Fabric wings on a small outdoor ornament need stiffening, with one spar bonded under each of four lobes, 12,000 a year. Measured from the body's axis, a spar starts 4 mm out, inside the slit that holds the wing, where there is 0.63 mm of room under the fabric; from that start the lobe's tip is about 70 mm away. The air's push on one spar is about 2 mN, spread along it, and should bend the tip by less than 10 mm; a spar may weigh 0.03 g and should hardly show through the thin fabric.

Clear nylon monofilament is nearly invisible, tough when knocked and sold in straight lengths, so the only work is cutting it.

Stiffness grows with the fourth power of the diameter, so the spar nearly fills the room in the slit: 0.6 mm. With a modulus of 2.5 GPa the tip bends FL³/8EI = about 4 mm under 2 mN. A 0.4 mm line would bend five times as far, over 20 mm.

The length is 65 mm, which stops about 5 mm short of the lobe's tip so that no hard end sticks out. One spar weighs 0.02 g. Both ends are cut square, and all four are alike.

The part in build123d (millimetres):

```python
"""Wing spar. Its z = 0 is the end in the slit, 4 mm out from the body's axis; z runs towards the lobe's tip."""

from build123d import *

SPAR_D = 0.6
SPAR_L = 65
UP = (Align.CENTER, Align.CENTER, Align.MIN)

with BuildPart() as spar:
    Cylinder(SPAR_D / 2, SPAR_L, align=UP)

result = spar.part
```
